A track wheel on a classroom robot needs a soft rolling face that quietens the hard track links and turns the wheel with them. It sits on the rim of an ABS disc. Measured from the side plate, the rim has a 41.2 mm seat from 42.4 to 44 mm, backed by a flange of 46 mm diameter, and steps down at 44 mm to a 38.4 mm shoulder that ends at 45.3 mm. A hard drum of 23.7 mm radius, further in, shares the load, which reaches 75 N on the wheel when a track jams. The tyre must not creep or peel, and it may not stand out beyond 48 mm. We use 30,000 a year.

A stretched-on ring could creep round the rim and would add a hand operation 30,000 times a year. So the tyre is moulded in place, in a TPE grade that bonds to ABS, with the disc standing in the mould. It grips the flange's face, the seat and the step in front of it.

Its radius is 23.75 mm, 0.05 mm more than the drum's. It touches the links first and drives the wheel, and under a heavy load it gives until the hard drum carries the rest.

It is 3.6 mm wide, from 42.4 to 46 mm, and about 3 mm deep over the seat. The largest diameter lies 1 mm behind the front face. The mould parts there, with draft toward the flange and a 1 mm bevel, rounded into the face, toward the front.

CAD program (CadQuery, mm):

```python
"""Tyre. It is moulded onto the dish's rim, in front of the flange."""

import math
import cadquery as cq

AXLE_Z = 28.5
EDGE = 0.4
KNUCKLE_R = 1.5
BAR_H = 3.25
DRAFT = 1
WHEEL_R = AXLE_Z - BAR_H - KNUCKLE_R
TYRE_Z = (42.4, 46)
RIM_R = 21
DISH_R = 19.2
DISH_Z = 45.3
SEAT_R = 20.6
SEAT_Z = 44


def lean(depth, angle=DRAFT):
    """How far a drafted wall leans over that depth."""
    return depth * math.tan(math.radians(angle))


back, front = TYRE_Z
section = cq.Sketch().polygon([
    (SEAT_R, back), (WHEEL_R - lean(front - back), back), (WHEEL_R, front - 1), (WHEEL_R - 1, front), (RIM_R, front),
    (RIM_R - 0.8, DISH_Z - EDGE), (DISH_R, DISH_Z - EDGE), (DISH_R, SEAT_Z), (SEAT_R, SEAT_Z), (SEAT_R, back),
])
for corner, radius in (((WHEEL_R - 1, front), 1), ((RIM_R, front), 0.6)):
    section = section.vertices(cq.selectors.NearestToPointSelector((*corner, 0))).fillet(radius).reset()

tyre = cq.Workplane("XZ").placeSketch(section).revolve(360, (0, 0, 0), (0, 1, 0))

result = tyre
```
